- Couples the two hinges of a robotic thumb, so that the outer joint bends whenever the base joint does.
- Runs between two hardened 2 mm pins whose centres are 32.5 mm apart. Both pins are fixed in their metal parts, and the link turns on them.
- At each end it works in a slot 1.2 mm wide; between them the way is 1.5 mm wide.
- A 2.5 mm hinge pin crosses its path. With the thumb open, that pin's centre is 3.1 mm from the line between the link's pins.
- Worst load: 190 N of push, when the cord pulls at its limit and only the inner segment touches the object.
- Slow swinging, dry indoor air, 100 a year.

A push of 190 N on a thin part makes buckling the first question. A flat strip of hard 301 stainless, 1 mm thick and 2.6 mm wide, buckles at about π² x 193,000 x 0.217 / 32.5² = 390 N, twice the load. Plain compression is only 190 / 2.6 = 73 MPa. The 1 mm thickness leaves 0.2 mm of play in the slots.

The width is held to 2.6 mm so that the edge clears the hinge pin by about 0.6 mm when the thumb is open. The ends widen to round eyes of 3.8 mm, which keeps 0.9 mm of metal round each hole.

Laser cutting gives the outline from hard strip without bending or heat treatment. The beam's edge is too rough for a bearing, so both 2.03 mm holes are reamed in one jig, which also fixes their distance.

CAD program (build123d, mm):

```python
"""Thumb link."""

import math
from build123d import *

FINGERS = {"index": (29, 124, 5, 0), "middle": (6.8, 130, 0, 11), "ring": (-15.4, 124, -5, 85), "little": (-37.6, 114.5, -10, 85)}  # x, z, fan, bend of the knuckle
KNUCKLE_Y = 4
INNER_LENGTH = 38
SWIVEL_X = 20.5
SWIVEL_Y = -17.5
THUMB_REACH, THUMB_Z, THUMB_LEAN = 18.5, 71, 25
THUMB_INNER_LENGTH = 32
THUMB_OPEN = -55
RUN = 0.03
ROOT_CRANK, THUMB_CRANK, TIP_CRANK = (3.8, 3.6), (3.8, -1), (-3.8, 3.6)  # y, z from the hinge
LINK_T = 1
LINK_W = 2.6
LINK_EYE = 1.9
LINK_X = -1.95
DOWEL_D = 2
Y = Vector(0, 1, 0)
CUT = Mode.SUBTRACT


def tip_bend(bend, length=INNER_LENGTH, crank=ROOT_CRANK, straight=0):
    """How far its link bends an outer joint when the inner segment stands at this angle."""
    start, pin = (Vector(crank).rotate(Axis.Z, -angle) - Y * length for angle in (straight, bend))
    arm = Vector(TIP_CRANK)
    spread = math.acos((pin.length ** 2 + arm.length ** 2 - (start - arm).length ** 2) / (2 * pin.length * arm.length))
    return arm.get_angle(pin) - math.degrees(spread)


def thumb_tip_bend(bend):
    return tip_bend(bend - THUMB_LEAN, THUMB_INNER_LENGTH, THUMB_CRANK, THUMB_OPEN - THUMB_LEAN)


KNUCKLES = [Pos(x, KNUCKLE_Y, z) * Rot(0, fan, 0) for x, z, fan, _ in FINGERS.values()]
BENDS = [bend for *_, bend in FINGERS.values()]
TIP_BENDS, THUMB_TIP_BEND = [tip_bend(bend) for bend in BENDS], thumb_tip_bend(0)
INNERS = [at * Rot(bend, 0, 0) for at, bend in zip(KNUCKLES, BENDS)]
MIDDLES = [at * Pos(0, 0, INNER_LENGTH) for at in INNERS]
OUTERS = [at * Rot(bend, 0, 0) for at, bend in zip(MIDDLES, TIP_BENDS)]
DRUM = Pos(SWIVEL_X, SWIVEL_Y, 0)
CARRIER = DRUM * Rot(0, 0, -90)
THUMB_BASE = CARRIER * Pos(0, THUMB_REACH, THUMB_Z)
THUMB_INNER = THUMB_BASE * Rot(-THUMB_LEAN, 0, 0)
THUMB_MIDDLE = THUMB_INNER * Pos(0, 0, THUMB_INNER_LENGTH)
THUMB_OUTER = THUMB_MIDDLE * Rot(THUMB_TIP_BEND, 0, 0)


def spot(frame, x=0, y=0, z=0):
    """Where a point of a frame lies."""
    return (frame * Pos(x, y, z)).position


def link_ends(root, crank, tip):
    """The middles of a coupling link's eyes, on its -X face."""
    return spot(root, LINK_X - LINK_T / 2, *crank), spot(tip, LINK_X - LINK_T / 2, *TIP_CRANK)


LINK_ENDS = [*(link_ends(root, ROOT_CRANK, tip) for root, tip in zip(KNUCKLES, OUTERS)), link_ends(THUMB_BASE, THUMB_CRANK, THUMB_OUTER)]
FINGER_LINK, THUMB_LINK = ((tip - root).length for root, tip in LINK_ENDS[3:])
length = THUMB_LINK

with BuildPart() as piece:
    with BuildSketch():
        Rectangle(length, LINK_W, align=(Align.MIN, Align.CENTER))
        with Locations((0, 0), (length, 0)):
            Circle(LINK_EYE)
            Circle((DOWEL_D + RUN) / 2, mode=CUT)
    extrude(amount=LINK_T)

result = piece.part
```
